Oil-tight box for a tool changer's drive; 300 a year. Datum: x from its arm end, y from the cover's outer face, z from one side; mm.
- Room: z 0 to 340, and 2 more for the nameplate and its rivets.
- Cover at y 15: twelve M8, two 8 mm dowels.
- Machine at y 160: six M10.
- Arm shaft, y/z 105/65: spigot 85 at x 0, six M6 on 108; spigot 100 at x 335, four M8 on 126.
- Camshaft, x/z 212/185: cams 189 across; rear carrier at x 212.15: 140 x 10, then 110, 18 M5 on 124.
- Worm, y/z 55/300: spigot 60 at x 335, four M5 on 71; bearing 42 x 12 at x 113.
- Two 20 mm lever pivots, x/z 101/232 and 64/170, 17 deep from y 135; link load 4.5 kN (estimate).
- Motor seat, x 335: M8 at y/z 149/317, 148/144, 23/144.
- Works arm down, x 0 lowest, with 4.3 litres of oil; sight glass, filler, vent, drain.
- Nameplate at z 340: four 2 mm rivets, 42 x 88 apart. Two M10 lifting eyes for the whole cam box, 90 kg.

Three shafts must keep their places in one oil-tight body, and cams 189 mm across must go in. So it is a single sand casting in GJL-300, open toward the cover. At 300 a year a pattern pays.

- **Walls:** 18 mm at the mouth, but 24 mm at x 335. The M8 holes there are drilled 18.5 mm deep; in an 18 mm wall the one nearest the cover would break through into the oil.
- **Back:** 10 mm, raised to 25 mm by bosses at the rear carrier and the pivots. The carrier's recess alone takes 10 mm. Beside the arm shaft the bores from x 335 thin the back: the 96 mm one to 7 mm, the 100 mm one to 5 mm.
- **Pivot holes:** 18 mm deep, which leaves 7 mm of iron, so no oil reaches the machine's face.
- **Rib:** the worm's inner bearing sits 113 mm from the arm end, far from either end wall, so a 28 mm rib carries it.
- **Cam room:** bored to 197 mm, about 4 mm clear of the cams all round.
- **Casting:** the inside has 1.5° draft and rounded corners.

The model, in build123d:

```python
"""Housing."""

from math import cos, radians, sin
from build123d import *

def bolt_circle(d, count, start=0):
    return [(d / 2 * cos(a), d / 2 * sin(a)) for a in (radians(start + 360 * k / count) for k in range(count))]


PITCH = {5: 0.8, 6: 1, 8: 1.25, 10: 1.5, 12: 1.75}
TAP_DEEP, DRILL_PAST = {5: 12, 6: 12, 8: 16, 10: 20, 12: 24}, 2  # the drill goes so many pitches deeper
R14, R38, R12 = (13.157, 1.337), (16.662, 1.337), (20.955, 1.814)  # ISO 7 pipe threads: diameter, pitch
EDGE, HOLE_EDGE = 0.5, 0.3  # cut edges and the mouths of open holes are broken so much
LEAD_IN = 2
LEAD_IN_FLARE = 0.7
B6004 = (20, 42, 12)
ARM_Y, ARM_Z = 105, 65
CAM_X, CAM_Z = 212, 185
WORM_Y, WORM_Z = 55, 300
ECCENTRIC, SETTINGS = 0.15, 18  # of the camshaft's two carriers: each hole brings the cam 0.05 nearer the turret
ECCENTRIC_X = CAM_X + ECCENTRIC
LENGTH, DEPTH, HEIGHT, COVER, INSET = 335, 160, 340, 15, 9
WALL, DRIVE_WALL, BACK_WALL, DRAFT = 18, 24, 10, 1.5
RIB_X, RIB_W, RIB_Z = 114, 28, 266  # carries the worm's inner bearing
BOSS_Y, REAR_BOSS, PIVOT_BOSS, CAM_ROOM = 135, 156, 40, 197
COVER_SCREWS = [(x, z) for x in (INSET, LENGTH / 2 - 50, LENGTH / 2 + 50, LENGTH - INSET) for z in (INSET, HEIGHT - INSET)]
COVER_SCREWS += [(x, HEIGHT / 2 + z) for x in (INSET, LENGTH - INSET) for z in (-50, 50)]
DOWELS = [(INSET, CAM_Z), (LENGTH - INSET, CAM_Z)]
DOWEL_D, DOWEL_DEEP = 8, 20
MOUNT_HOLES = [(10, 330), (LENGTH / 2, 330), (325, 330), (325, 125), (10, 130), (10, 15)]  # M10
GLASS_AT, FILL_AT, VENT_AT, EYE_AT = (152, 108), (315, 70), (285, 108), (102, 149)  # x, y on the side at z 340; the vent is opened to fill
GLASS_D, GLASS_SEAT, WINDOW = 32, 14, (24, 26)
DRAIN_AT = (100, 200)  # y, z on the arm's side
HOIST_AT, HOIST_DEEP = (85, 145), 18  # y, z under the motor seat: on an M10 eye here the box hangs arm down
PLATE_AT = (35, 84)
RIVET_PITCH = (42, 88)
RIVET_HOLE = (2, 7)
LEVER_AT, ROCKER_AT = (101, 232), (64, 170)
PIVOTS = [LEVER_AT, ROCKER_AT]
LEVER_Y = 29
HUB_H = 60
WASHER = 1.5
PIVOT_D = 20
PIVOT = [(PIVOT_D + 0.03, 17), (28, BOSS_Y - LEVER_Y - HUB_H - WASHER), (19.99, 73.5), (PIVOT_D - 0.04, 12)]
CAP_BOLTS = bolt_circle(108, 6)
CARRIER_BOLTS = bolt_circle(126, 4, 45)
REAR_CARRIER = [(139.6, 10), (109.97, 15)]
REAR_HOLES = bolt_circle(124, SETTINGS, 30)
SETTING_DEEP = 8.5  # these threads stop short of going through
WORM_X = 113
INPUT_BOLTS = bolt_circle(71, 4, 22.5)
MOTOR_Y, MOTOR_Z = 80, 215.5
SEAT_SCREWS = [(69, 101.5), (68, -71.5), (-57, -71.5)]
UP = (Align.CENTER, Align.CENTER, Align.MIN)
DOWN = (Align.CENTER, Align.CENTER, Align.MAX)


def bored(d, depth):
    Cylinder(d / 2, depth, align=DOWN, mode=Mode.SUBTRACT)


def broken(d):
    Cone(d / 2, d / 2 + HOLE_EDGE, HOLE_EDGE, align=DOWN, mode=Mode.SUBTRACT)


def tapped(d, depth=None):
    depth = depth or TAP_DEEP[d]
    bored(d, depth)
    bored(d - PITCH[d], depth + DRILL_PAST * PITCH[d])


def on_arm(x, way=1):
    return Plane((x, ARM_Y, ARM_Z), (0, 0, 1), (way, 0, 0)).location


def on_worm(x, way=1):
    return Plane((x, WORM_Y, WORM_Z), (0, 0, 1), (way, 0, 0)).location


def on_cam(y, way=1, x=CAM_X, z=CAM_Z):
    return Plane((x, y, z), (1, 0, 0), (0, way, 0)).location


def around(place, points):
    return [place * Pos(at) for at in points]


ON_SEAT = Plane((LENGTH, MOTOR_Y, MOTOR_Z), (0, 1, 0), (1, 0, 0)).location
ON_REAR = on_cam(DEPTH - REAR_CARRIER[0][1], 1, ECCENTRIC_X)
ON_HOIST = Pos(LENGTH, *HOIST_AT) * Rot(0, 90, 0)
RIVETS = [Pos(*PLATE_AT, HEIGHT) * at for at in GridLocations(*RIVET_PITCH, 2, 2)]
HOUSING_BORES = [  # mouth, diameter, depth
    (on_arm(0, -1), 85, 180),  # front cap; the shift ring passes
    (on_arm(LENGTH), 96, 142), (on_arm(LENGTH), 100, 50),  # room for the rollers; turret carrier
    (on_worm(LENGTH), 36, LENGTH - WORM_X + 20), (on_worm(LENGTH), B6004[1], LENGTH - WORM_X + 1),  # open seat of the floating bearing
    (on_worm(LENGTH), 60, LENGTH - WORM_X - B6004[2] - 1),  # input carrier; the worm passes
    (ON_REAR, 110, 20), (on_cam(DEPTH, 1, ECCENTRIC_X), 140, REAR_CARRIER[0][1]),  # rear carrier
    (on_cam(COVER, -1, ECCENTRIC_X), CAM_ROOM, BOSS_Y - COVER),  # the cam turns between machined faces
    *[(on_cam(BOSS_Y - 10, -1, *at), PIVOT_BOSS + 6, 10) for at in PIVOTS],
    *[(on_cam(BOSS_Y, -1, *at), PIVOT_D, PIVOT[0][1] + 1) for at in PIVOTS],
    (Pos(*GLASS_AT, HEIGHT), *WINDOW), (Pos(*GLASS_AT, HEIGHT), GLASS_D, GLASS_SEAT)]
LEAD_INS = [(mouth, d, LEAD_IN) for mouth, d in ((on_arm(0, -1), 85), (on_arm(LENGTH), 100), (on_worm(LENGTH), 60), (ON_REAR, 110))]
LEAD_INS += [(on_cam(DEPTH, 1, ECCENTRIC_X), 140, LEAD_IN_FLARE)]
HOUSING_THREADS = [
    ([on_cam(COVER, -1, *at) for at in COVER_SCREWS], 8), ([on_cam(DEPTH, 1, *at) for at in MOUNT_HOLES], 10),
    (around(on_arm(LENGTH), CARRIER_BOLTS) + around(ON_SEAT, SEAT_SCREWS), 8), (around(on_worm(LENGTH), INPUT_BOLTS), 5),
    (around(on_arm(0, -1), CAP_BOLTS), 6), ([Pos(*EYE_AT, HEIGHT)], 10)]  # the last takes a lifting eye
PORTS = [(Pos(*FILL_AT, HEIGHT), R38, 22), (Pos(*VENT_AT, HEIGHT), R14, 26), (Pos(0, *DRAIN_AT) * Rot(0, -90, 0), R12, 26)]
OPEN_HOLES = [*[(mouth, size[0]) for mouth, size, _ in PORTS], (Pos(*GLASS_AT, HEIGHT), GLASS_D), (Pos(*EYE_AT, HEIGHT), 10),
              *[(on_cam(DEPTH, 1, *at), 10) for at in MOUNT_HOLES]]


def housing_casting(stock=0):
    with BuildPart() as casting:
        with BuildSketch(Plane.XZ.offset(stock - COVER)):
            with Locations((LENGTH / 2, HEIGHT / 2)):
                Rectangle(LENGTH + 3 * stock, HEIGHT + 3 * stock)
        extrude(amount=COVER - DEPTH - 2 * stock, taper=1 if stock else 0)
        with BuildPart(mode=Mode.SUBTRACT) as room:
            with BuildSketch(Plane.XZ.offset(5 - COVER)):
                with Locations((WALL, WALL)):
                    Rectangle(LENGTH - WALL - DRIVE_WALL, HEIGHT - 2 * WALL, align=Align.MIN)
                with Locations((RIB_X, RIB_Z)):
                    Rectangle(RIB_W, HEIGHT, align=(Align.CENTER, Align.MIN), mode=Mode.SUBTRACT)
                fillet(vertices(), 10)
            extrude(amount=COVER + BACK_WALL - DEPTH - 5)
            draft(room.faces().sort_by(Axis.Y)[1:-1], Plane.ZX.offset(COVER), DRAFT)
            for d, centres in ((REAR_BOSS, [(CAM_X, CAM_Z)]), (PIVOT_BOSS, PIVOTS)):
                with Locations(*[on_cam(DEPTH - BACK_WALL, -1, *at) for at in centres]):
                    Cone(d / 2 + 2, d / 2, DEPTH - BACK_WALL - BOSS_Y + stock, align=UP, mode=Mode.SUBTRACT)
            fillet(room.faces().sort_by(Axis.Y)[-1].edges(), 4)
    return casting.part


with BuildPart() as housing:
    add(housing_casting())
    chamfer([edge for axis in (Axis.X, Axis.Z) for end in (0, -1) for edge in housing.faces().sort_by(axis)[end].edges()], EDGE)
    for mouth, d, depth in HOUSING_BORES + [(mouth, size[0], depth) for mouth, size, depth in PORTS]:
        with Locations(mouth):
            bored(d, depth)
    for mouths, d in HOUSING_THREADS:
        with Locations(*mouths):
            tapped(d)
    for mouth, d, depth in LEAD_INS:
        with Locations(mouth):
            Cone(d / 2, d / 2 + LEAD_IN_FLARE, depth, align=DOWN, mode=Mode.SUBTRACT)
    for mouth, d in OPEN_HOLES:
        with Locations(mouth):
            broken(d)
    with Locations(*around(ON_REAR, REAR_HOLES)):
        tapped(5, SETTING_DEEP)
    with Locations(ON_HOIST):
        tapped(10, HOIST_DEEP)
    with Locations(*[on_cam(COVER, -1, *at) for at in DOWELS]):
        bored(DOWEL_D, DOWEL_DEEP)
    with Locations(*RIVETS):
        bored(*RIVET_HOLE)

result = housing.part
```
